A tilt cylinder's rear eye, 50 mm wide, swings on a 16 mm pin midway between two frame plates that stand 108 mm apart. Something on each side must keep the eye central without pinching it, even though the plates are welded and painted. The cylinder's flange is wider than the eye and passes 22 mm from the pin's axis. Side forces are small. That makes 40 pieces a year for 20 machines.

Each gap is 29 mm, and all that's needed is a sleeve on the pin. I make it 28.5 mm long, which leaves 1 mm of play in total for weld pull and paint.

The bore is 16.2 mm, so it slides on freely while the fitter holds it in place and pushes the pin through. Outside it is 22 mm, giving a 2.9 mm wall and an 11 mm radius that stays well clear of the cylinder's flange. That is also a bar size, so the lathe only drills, faces and chamfers it, with no turning of the outside.

It carries almost nothing, so 6061 aluminium will do, anodised. Half-millimetre chamfers at the outer edges keep it from scraping the painted plates.

CAD program (CadQuery, mm):

```python
"""Ram spacer."""

import cadquery as cq

WELD_PLAY = 1  # end play between welded and painted faces
EDGE = 0.5  # lead-in chamfer
FRAME_GAP = 108  # between the plates
RAM_PIN_D = 16
RAM_SPACER_D = 22
RAM_EYE_W = 50

RAM_SPACER_L = (FRAME_GAP - RAM_EYE_W - WELD_PLAY) / 2

result = (
    cq.Workplane("XY")
    .circle(RAM_SPACER_D / 2)
    .extrude(RAM_SPACER_L)
    .faces("<Z or >Z")
    .edges()
    .chamfer(EDGE)
    .faces(">Z")
    .workplane()
    .hole(RAM_PIN_D + 0.2)
)
```
